The bone of a small robot's upper arm joins the shoulder's lift servo to the elbow. 20,000 a year; one piece has to serve both arms.

Datum: centre of the shoulder ball, x outward, y fore and aft, z up, in mm.
- Lift servo: case 12 wide, from z 6 to -17, turning about y. Its two lugs bear on the plane 3.4 from centre, with 2 mm thread-forming screws at z 8.5 and -19.5.
- Elbow: axis along x at z -52, its middle at x 8. The forearm's tongue is 28 wide and rounded to a radius of 17.5 about this axis. Its servo drives a hexagon, 8.6 across flats, on the outer side; a 7.9 journal is on the inner. Both lie 14.5 to 17.5 from the middle.
- The shoulder fork's cheeks start at y ±14.5; their stop faces, ending at x 12, lie at z 3.4 with the arm fully down and 6.4 fully up. Caps cover the cheeks; their inside is a sphere of radius 22.4 about the ball's centre.
- Arm covers locate on 2.35 pegs at z -40.

Design load: 12 N at the fingertips, 101 from the lift axis, against a stop.

The stops decide the material. 12 N at 101 mm is 1.2 N m, and the stop faces are only about 11 mm from the axis, so two fingers share some 110 N. Each is 3 mm thick at its tip and, with draft, 3.3 mm thick and 7.5 mm wide at its root. With 55 N acting 12 mm out, the root sees about 50 MPa, which calls for glass-filled nylon, injection moulded. Sharp inside corners where the fingers meet the frame could double that locally and bring it near the 100 MPa or so at which moist glass-filled nylon breaks, so these corners have a radius of 0.5 mm.

A frame 6.8 mm thick surrounds the servo and gives its lugs a face at 3.4 mm. It is the same front and back, so the piece turned round fits the other arm.

Below, two cheeks 29 mm apart straddle the tongue. One has a close hexagonal hole for the drive, the other an 8.2 mm bore for the journal. Holes of 2.5 mm through both cheeks take the covers' pegs.

The mould parts at mid-thickness, and two slides form the holes in the cheeks.

The model, in CadQuery:

```python
"""Elbow link. The upper arm's bone: a frame round the lift servo with two stop fingers, and the elbow's fork"""

import math
import cadquery as cq

ELBOW_OUT, ELBOW_DOWN = 8, 52  # from the ball's centre
DRAFT = 0.75
SMALL_PILOT = 1.6
SMALL_BOSS = 4.4
SMALL = ((-6, 17), 12, 23)  # length from and to, width, height
LUG_HOLES = (-8.5, 19.5)
LUG_Z = -7.5
JAW = 14.5
JAW_T = 3
SERVO_INSET = 3.6  # top face from the cheek
HORN_AF = 8.6
IDLER_D = 8
BAND = 14
FINGER_X, FINGER_Y, FINGER_Z = (10.4, 13.4), 16.3, (3.4, 6.4)  # the fingers' tips, under the caps
FINGER_R = 0.5  # inside corners where the fingers meet the frame
LOCATOR_Z, LOCATOR_D = -40, 2.5  # holes for the pegs of the upper arm covers


def tan(degrees):
    return math.tan(math.radians(degrees))


def pin(a, b, d):
    a, b = cq.Vector(*a), cq.Vector(*b)
    return cq.Solid.makeCylinder(d / 2, (b - a).Length, a, b - a)


SERVO_TOP = JAW - SERVO_INSET
ELBOW_SEAT = cq.Plane((ELBOW_OUT + SERVO_TOP, 0, -ELBOW_DOWN), (0, 0, -1), (1, 0, 0))
LINK_HALF = SERVO_TOP + LUG_Z  # the lugs lie on the elbow link

(z0, z1), width, _ = SMALL
x, left, right, beam = width / 2 + 0.1, ELBOW_OUT - JAW - 2.5, ELBOW_OUT + JAW + 2.5, -31
frame = [(-x - 2.2, -z0 + 2.3), (x + 2.2, -z0 + 2.3), (x + 2.2, -z1 + 0.5), (right, beam + 3), (right, beam), (left, beam), (left, beam + 4), (-x - 2.2, -z1 - 3)]
window = [(-x, -z1 - 2.3), (x + 1.5, -z1 - 2.3), (right - 4.5, beam + 2.2), (-x, beam + 2.2)]
finger = [(x, 0), (x, LINK_HALF), (FINGER_X[0] - 0.1, BAND), (FINGER_X[0], FINGER_Y), (right, FINGER_Y), (right, 0)]


def finger_root():
    """Rounds the inside corners between a finger and the frame. The arcs follow the draft, and run 0.01 into both so that they join."""
    side, off, body, grow = x + 2.2, FINGER_R - 0.01, FINGER_R - 0.07, FINGER_Y * tan(DRAFT)
    end = LINK_HALF + off
    low, high = FINGER_Z[0] - grow - body, FINGER_Z[1] + grow + body
    root = (
        cq.Workplane("XY", origin=(0, -LINK_HALF - body, low))
        .box(side + body, LINK_HALF + body, high - low, centered=False)
    )
    for z, out in zip(FINGER_Z, (-1, 1)):
        a, b, c = [(side + off - y * tan(DRAFT), -y, z + out * (off + grow - y * tan(DRAFT))) for y in (-1, end, end + 1)]
        root = root.cut(pin(a, c, 2 * FINGER_R)).cut(pin((-1, b[1], b[2]), (12, b[1], b[2]), 2 * FINGER_R))
    return root


# One half of the frame, from the middle plane toward -y
half = (
    cq.Workplane("XZ").polyline(frame).close().extrude(LINK_HALF, taper=DRAFT)
    .cut(cq.Workplane("XZ").polyline(window).close().extrude(LINK_HALF))
)
boss_r = SMALL_BOSS / 2 + 0.1
for z in LUG_HOLES:
    half = half.union(cq.Workplane(obj=cq.Solid.makeCone(
        boss_r + LINK_HALF * tan(DRAFT), boss_r, LINK_HALF, cq.Vector(0, 0, -z), cq.Vector(0, -1, 0))))

# Stop finger
grow = FINGER_Y * tan(DRAFT)
stop = (
    cq.Workplane("XZ", origin=((x + FINGER_X[1]) / 2, 0, sum(FINGER_Z) / 2))
    .rect(FINGER_X[1] - x + 2 * grow, FINGER_Z[1] - FINGER_Z[0] + 2 * grow)
    .extrude(FINGER_Y, taper=DRAFT)
    .union(finger_root())
    .intersect(cq.Workplane("XY").polyline([(u, -v) for u, v in finger]).close().extrude(10))
)
half = half.union(stop)

# Opening for the servo, narrowest at the middle plane
grow = 5 * tan(DRAFT)
opening = (
    cq.Workplane("ZX", origin=(0, -5, -(z0 + z1) / 2))
    .rect(z1 - z0 + 0.2 + 2 * grow, 2 * x + 2 * grow)
    .extrude(5, taper=DRAFT)
)
link = half.cut(opening).mirror("XZ", union=True)

# The fork's cheeks, drafted both ways from the middle plane
tip, root = JAW_T / 2 - 0.1 - tan(DRAFT), JAW_T / 2 - 0.1 + 7 * tan(DRAFT)
for t in (1, -1):
    mid = ELBOW_OUT + t * (JAW + JAW_T / 2)
    section = [(mid - tip, -8), (mid + tip, -8), (mid + root, 0), (mid + tip, 8), (mid - tip, 8), (mid - root, 0)]
    cheek = (
        cq.Workplane("YZ", origin=(mid - 5, 0, 0))
        .moveTo(-7, beam + 4)
        .lineTo(-7, -ELBOW_DOWN)
        .threePointArc((0, -ELBOW_DOWN - 7), (7, -ELBOW_DOWN))
        .lineTo(7, beam + 4)
        .lineTo(0, beam + 4 + 7 * tan(DRAFT))
        .close()
        .extrude(10)
        .intersect(cq.Workplane("XY", origin=(0, 0, -ELBOW_DOWN - 8)).polyline(section).close().extrude(40))
    )
    link = link.union(cheek)

for z in LUG_HOLES:
    link = link.cut(pin((0, -5, -z), (0, 5, -z), SMALL_PILOT))

# The hexagon for the horn and the bore for the idler
horn = (
    cq.Workplane(ELBOW_SEAT).workplane(offset=SERVO_INSET - 1)
    .polygon(6, 2 * (HORN_AF + 0.02) / math.sqrt(3))
    .extrude(JAW_T + 2)
)
idler = (
    cq.Workplane(ELBOW_SEAT).workplane(offset=SERVO_INSET - 2 * JAW - JAW_T - 1)
    .circle((IDLER_D + 0.2) / 2)
    .extrude(JAW_T + 2)
)
link = link.cut(horn).cut(idler).cut(pin((-20, 0, LOCATOR_Z), (40, 0, LOCATOR_Z), LOCATOR_D))

result = link
```
